Customers bolt their grippers to this flange, at the end of a robot wrist. Its front follows ISO 9409-1-31.5-4-M5: four M5 at 45° on a 31.5 mm circle, a 20 mm centring recess and a 5 mm pin hole at 0°.

Behind, it sits on a reducer's output: a 42 mm round boss with three M4 threads at 90°, 180° and 270°, and a 5 mm pin at 0° standing 3 mm proud, all on the same 31.5 mm circle. The screws go in from the front and mustn't touch the tool. Screw heads on the fixed case, on a 56.5 mm circle, end 3 mm behind the boss's face.

The load is 10 kg, centred 100 mm out and 80 mm aside; torque peaks at 30 N m. The flange needs a zero mark at −60°, counted anticlockwise as seen from the reducer, to match one on the housing. Tools are changed often. 200 a year.

Threads that see many tool changes want steel, and the shape is round, so I turn it from C45 and drill it. It is 54 mm across.

A 42 mm recess, 2.5 mm deep, centres it on the reducer and leaves 8 mm of metal for the M5 threads. The rim round this recess stops 0.5 mm short of the case's screw heads.

The three M4 screws share the tool's circle, between its threads. Their heads sit in 4.5 mm counterbores, 0.5 mm below the face, with 3.5 mm of steel under them. About 2 mm of wall remains to the centring recess.

One reamed hole at 0° does two jobs: the reducer's pin fills its inner 3 mm, and the outer 5 mm takes the tool's pin. If that pin alone carried the peak torque, it would see 30 / 0.01575 = 1.9 kN, or 97 MPa. A 5 mm notch in the edge is the zero mark.

The part in build123d (millimetres):

```python
"""Tool flange. Its face is ISO 9409-1-31.5-4-M5.

z = 0 is the wrist's centre, 135 mm behind that face; +z points back into the robot. The reducer's boss ends at z = -127.
"""

from math import cos, radians, sin, tan
from typing import NamedTuple
from build123d import *

WRIST_LENGTH = 135
UP, DOWN, FORE, AFT, FAR, NEAR = (Vector(v) for v in ((0, 0, 1), (0, 0, -1), (1, 0, 0), (-1, 0, 0), (0, 1, 0), (0, -1, 0)))
LEAD_IN = 0.5
PITCH = {2: 0.4, 2.5: 0.45, 3: 0.5, 4: 0.7, 5: 0.8, 6: 1, 8: 1.25, 10: 1.5, 12: 1.75}
CORE = {2: 1.6, 2.5: 2.05, 3: 2.5, 4: 3.3, 5: 4.2, 6: 5, 8: 6.8, 10: 8.5, 12: 10.2}
CLEAR = {2: 2.4, 2.5: 2.9, 3: 3.4, 4: 4.5, 5: 5.5, 6: 6.6, 8: 9, 10: 11, 12: 13.5}


class Holes(NamedTuple):
    """Like holes. at: their mouths; way: the drill's direction; kind: drill, flat, ream, tap or tap through."""
    at: list
    way: Vector
    d: float
    depth: float
    kind: str = "drill"
    pitch: float = 0

    @property
    def lead(self):
        return self.pitch or PITCH[self.d]

    @property
    def core(self):
        return self.d - self.pitch if self.pitch else CORE[self.d]


class Seat(NamedTuple):
    """A machined bore with a lead-in at its mouth; angle: of the lead-in to the axis."""
    at: Vector
    way: Vector
    d: float
    depth: float
    lead: float = LEAD_IN
    angle: float = 45


def ring(r, count, first=0, centre=(0, 0)):
    return fan(r, [first + 360 * k / count for k in range(count)], centre)


def fan(r, angles, centre=(0, 0)):
    return [(centre[0] + r * cos(radians(a)), centre[1] + r * sin(radians(a))) for a in angles]


def on_z(z, points):
    return [Vector(x, y, z) for x, y in points]


J6_OUTPUT_D = 42
J6_OUTPUT_Z = -127
TOOL_D, TOOL, TOOL_NOTCH = 54, 10.5, (-60, 5)
TOOL_CIRCLE, TOOL_RECESS, TOOL_PIN = 31.5, (20, 4), 5  # ISO 9409-1-31.5-4-M5
TOOL_SCREWS, TOOL_PIN_AT = fan(TOOL_CIRCLE / 2, (90, 180, 270)), [(TOOL_CIRCLE / 2, 0)]
TOOL_HOLES = {
    "tool screws": Holes(on_z(-WRIST_LENGTH, ring(TOOL_CIRCLE / 2, 4, 45)), UP, 5, WRIST_LENGTH + J6_OUTPUT_Z, "tap through"),
    "pin": Holes(on_z(-WRIST_LENGTH, TOOL_PIN_AT), UP, TOOL_PIN, WRIST_LENGTH + J6_OUTPUT_Z + 1, "ream"),
    "heads": Holes(on_z(-WRIST_LENGTH, TOOL_SCREWS), UP, 7.5, 4.5, "flat"),
    "screws": Holes(on_z(4.5 - WRIST_LENGTH, TOOL_SCREWS), UP, CLEAR[4], WRIST_LENGTH + J6_OUTPUT_Z - 4.5)}


def outline(*points):
    """A face through points: (x, y), (x, y, corner radius), or [(x, y) on an arc, (x, y) at its end]."""
    ends = [p[1] if isinstance(p, list) else p[:2] for p in points]
    with BuildSketch() as sketch:
        with BuildLine():
            for start, point, end in zip(ends[-1:] + ends, points, ends):
                ThreePointArc(start, point[0], end) if isinstance(point, list) else Line(start, end)
        make_face()
        for point in points:
            if len(point) == 3:
                fillet(sketch.vertices().sort_by_distance(point[:2])[0], point[2])
    face = sketch.face()
    return face if face.normal_at().Z > 0 else -face


def turned(profile, at=(0, 0, 0), way=UP):
    """A solid of revolution from points (radius, height along way)."""
    return Plane(at, z_dir=way) * Solid.revolve(Plane.XZ * outline(*profile), 360, Axis.Z)


def rods(d, places, way, length):
    return [Solid.make_cylinder(d / 2, length, Plane(p, z_dir=way)) for p in places]


def bevelled(profile, *corners, size=LEAD_IN):
    """The profile with lead-in chamfers at the corners of those indices."""
    out = []
    for k, point in enumerate(profile):
        if k in corners:
            here = Vector(point)
            out += [tuple(here + (Vector(p[:2]) - here).normalized() * size)[:2] for p in (profile[k - 1], profile[(k + 1) % len(profile)])]
        else:
            out.append(point)
    return out


def cut(*solids):
    add(list(solids), mode=Mode.SUBTRACT)


def drill(*patterns):
    """Cuts hole patterns. A blind tapped hole is drilled two pitches deeper than its thread."""
    tools = []
    for holes in patterns:
        r, rise = holes.d / 2, 0.5
        profile = [(0, -rise), (r, -rise), (r, holes.depth), (0, holes.depth)]
        if holes.kind == "tap":
            profile[3:] = [(holes.core / 2, holes.depth), (holes.core / 2, holes.depth + 2 * holes.lead), (0, holes.depth + 2 * holes.lead)]
        tool = turned(profile)
        tools += [Plane(p, z_dir=holes.way) * tool for p in holes.at]
    cut(*tools)


def bore(*seats):
    for s in seats:
        r = s.d / 2
        cut(turned([(0, 0), (r + s.lead, 0), (r, s.lead / tan(radians(s.angle))), (r, s.depth), (0, s.depth)], s.at, s.way))


r, face, top = TOOL_D / 2, -WRIST_LENGTH, TOOL - WRIST_LENGTH
with BuildPart() as part:
    add(turned(bevelled([(6, face), (r, face), (r, top), (6, top)], 1)))
    bore(Seat(UP * face, UP, *TOOL_RECESS), Seat(UP * top, DOWN, J6_OUTPUT_D, top - J6_OUTPUT_Z))
    cut(*rods(TOOL_NOTCH[1], on_z(face, fan(r + 1, TOOL_NOTCH[:1])), UP, TOOL))  # zero notch
    drill(*TOOL_HOLES.values())

result = part.part
```
